- Keeps spray and washing water out of a drone's electronics housing, between its tub and its removable cover.
- Datum: the tub's level ledge is z = 0, with the housing's centre as origin. The outline has corners at (157, 40), (120, 104), (54, 122) and (26, 156) mm, mirrored about both axes.
- The ledge begins 0.2 mm inside that outline. It ends 2.8 mm inside, at an upright lip 4 mm high.
- The cover's flat rim is 2 mm wide, starts at the outline and stops at z = 1.6 mm.
- Six screws hold the thin plastic cover, on a 146 mm radius. They can't press the rim down evenly between them.
- The cover comes off for service. Sun, dust, pesticide, up to 45 °C.
- 2,000 a year.

The cover stops at a fixed 1.6 mm, so the gasket's free height sets its squeeze: 2 mm gives 20 %. The screws are about 146 mm apart and the cover is thin, so a stiff seal would lift the rim between them. I use silicone of 40 Shore A, which also stands sun and repeated opening.

The section is 2.6 mm wide at its foot and fills the ledge, so the lip locates it without glue. It narrows to 1.2 mm at the top. The narrow crown yields first, which keeps the closing force low, and the rubber has room to spread.

It is compression moulded as one closed ring, with no joint to leak. The flat underside is the parting face, and both flanks lean inward from it, so the ring leaves the mould freely.

CAD program (build123d, mm):

```python
"""Canopy gasket."""

from build123d import *

PLAN_QUARTER = [(157, 40), (120, 104), (54, 122), (26, 156)]
LIP_INSET = 2.8
GASKET_H = 2


def both_sides(half):
    """An outline from its +Y half."""
    return [*half, *((x, -y) for x, y in reversed(half) if y)]


def inset(points, by):
    """An anticlockwise outline with each of its edges moved inward."""
    moved = []
    for a, b, c in zip(points[-1:] + points[:-1], points, points[1:] + points[:1]):
        u, v = (Vector(b) - Vector(a)).normalized(), (Vector(c) - Vector(b)).normalized()
        shift = Vector(-u.Y - v.Y, u.X + v.X) * (by / (1 + u.dot(v)))
        moved.append((b[0] + shift.X, b[1] + shift.Y))
    return moved


def plan(by=0):
    """The outline of canopy and body."""
    return inset(both_sides(PLAN_QUARTER + [(-x, y) for x, y in reversed(PLAN_QUARTER)]), by)


def outline(points, plane=Plane.XY, corner=0):
    with BuildSketch(plane) as sketch:
        Polygon(*points, align=None)
        if corner:
            fillet(sketch.vertices(), corner)
    return sketch.sketch


def lofted(levels, plane=Plane.XY, mode=Mode.ADD):
    """A feature with straight sides through outlines, each given as (height, points)."""
    loft([outline(points, plane.offset(height)) for height, points in levels], ruled=True, mode=mode)


with BuildPart() as gasket:
    crown = ((0, 0), (GASKET_H / 2, 0.1), (GASKET_H, 0.7))
    lofted([(z, plan(0.2 + by)) for z, by in crown])
    lofted([(z, plan(LIP_INSET - by)) for z, by in crown], mode=Mode.SUBTRACT)

result = gasket.part
```
